This part keeps a prosthetic knee from folding: it slides in a 10 mm aluminium bore in the thigh half and drops into a hardened ring in the shin half. Measured from the height of the knee's axle, the bore's mouth is 9 mm down, and the ring's 5° taper runs from 14.5 to 21 mm down, 9.94 mm wide at its upper end and 8.8 at its lower, and its axis lies 0.38 mm behind the bore's, so that the nose bears on its front wall; a 6 mm cross pin, by which the wearer lifts the part 6 mm, lies 6.5 mm up, a fixed stop lies 16.5 mm up, and from an 8 mm pocket in it a coil spring of 5.9 mm inner diameter presses down. The ring pushes back with 4.9 kN, grease is renewed at service, when the pin must come out with the knee bent, and 1,200 are made a year.

With 4.9 kN acting 9 mm outside the bore, the section there sees about 480 MPa, and the nose slides on hard steel. So the latch is 420 stainless, hardened through, with nose and guide ground in one holding.

The guide is 9.92 mm thick, 0.08 mm under its bore. The nose narrows by 5° a side to 8 mm, matching the ring, and its tip is rounded by 0.8 mm so that it slides in. The body is 31.5 mm long and so meets the upper stop after 6 mm of lift. A 5 mm spigot on top centres the spring.

The pin's hole is 6.1 mm. An M4 screw holds the pin from below, through a 4.5 mm bore in the nose: with the knee bent the nose is open to a key, so the pin can be changed without taking the hinge apart.

CAD program (CadQuery, mm):

```python
"""Latch. Its own z = 0 is the tip of its nose, 21 mm below the knee's axle.

LEDGE_Z, DOME_TOP and PIN_Z are heights in the whole knee, where the axle is at 54.5.
"""

from math import radians, tan
import cadquery as cq

LOCK_TRAVEL = 6
SLIDING = 0.08  # off the latch; the bore's anodising takes up 0.03 of it
LEAD_IN = 0.3
LEDGE_Z = 42.5
DOME_TOP = 84.5
ROOT_R = 0.5
SHANK_L = 13.5
PIN_Z = 61
PIN_HOLE = 6.1
LATCH_D, LATCH_TIP_D, LATCH_TIP_ROUND = 10, 8, 0.8
TAPER = 5  # of nose and catch: it catches early and draws the knee home, and no load can lift it
FUNNEL_DEPTH = 2.5
ENGAGEMENT = 6.5  # below the funnel; the nose swings up and out, so it is free after 5.5 of lift
LATCH_TIP_Z = LEDGE_Z - FUNNEL_DEPTH - ENGAGEMENT
LATCH_TOP_Z = DOME_TOP - SHANK_L - LOCK_TRAVEL
LATCH_L = LATCH_TOP_Z - LATCH_TIP_Z
LATCH_SCREW_D = 4
LATCH_BORE, LATCH_BORE_L = 4.5, 17.5
SPIGOT_D, SPIGOT_L = 5, 2  # seats the spring


def drill_point(diameter, angle=140):
    return diameter / 2 / tan(radians(angle / 2))


def latch_section():
    """Half section of the latch; z = 0 is the tip of its nose."""
    tip, guide, spigot, top = LATCH_TIP_D / 2, (LATCH_D - SLIDING) / 2, SPIGOT_D / 2, LATCH_L + SPIGOT_L
    return cq.Workplane("XZ").polyline([
        (0, 0), (tip, 0), (guide, (guide - tip) / tan(radians(TAPER))), (guide, LATCH_L - LEAD_IN),
        (guide - LEAD_IN, LATCH_L), (spigot, LATCH_L), (spigot, top - LEAD_IN), (spigot - LEAD_IN, top), (0, top),
    ]).close()


pin_z = PIN_Z - LATCH_TIP_Z
root = SPIGOT_D / 2 + LEAD_IN
spigot_root = cq.selectors.BoxSelector(
    (-root, -root, LATCH_L - LEAD_IN), (root, root, LATCH_L + LEAD_IN), boundingbox=True
)
latch = (
    latch_section()
    .revolve(360, (0, 0, 0), (0, 1, 0))
    .faces("<Z").edges().fillet(LATCH_TIP_ROUND)
    .edges(spigot_root).fillet(ROOT_R)
)
pin_hole = cq.Workplane("YZ", origin=(0, 0, pin_z)).circle(PIN_HOLE / 2).extrude(LATCH_D, both=True)

# Clear hole through the nose, then M4 for the screw that holds the pin
bore, major = LATCH_BORE / 2, LATCH_SCREW_D / 2
screw_hole = (
    cq.Workplane("XZ")
    .polyline([
        (0, 0), (bore + LEAD_IN, 0), (bore, LEAD_IN), (bore, LATCH_BORE_L),
        (major, LATCH_BORE_L + drill_point(2 * (bore - major))), (major, pin_z), (0, pin_z),
    ])
    .close()
    .revolve(360, (0, 0, 0), (0, 1, 0))
)

result = latch.cut(pin_hole).cut(screw_hole)
```
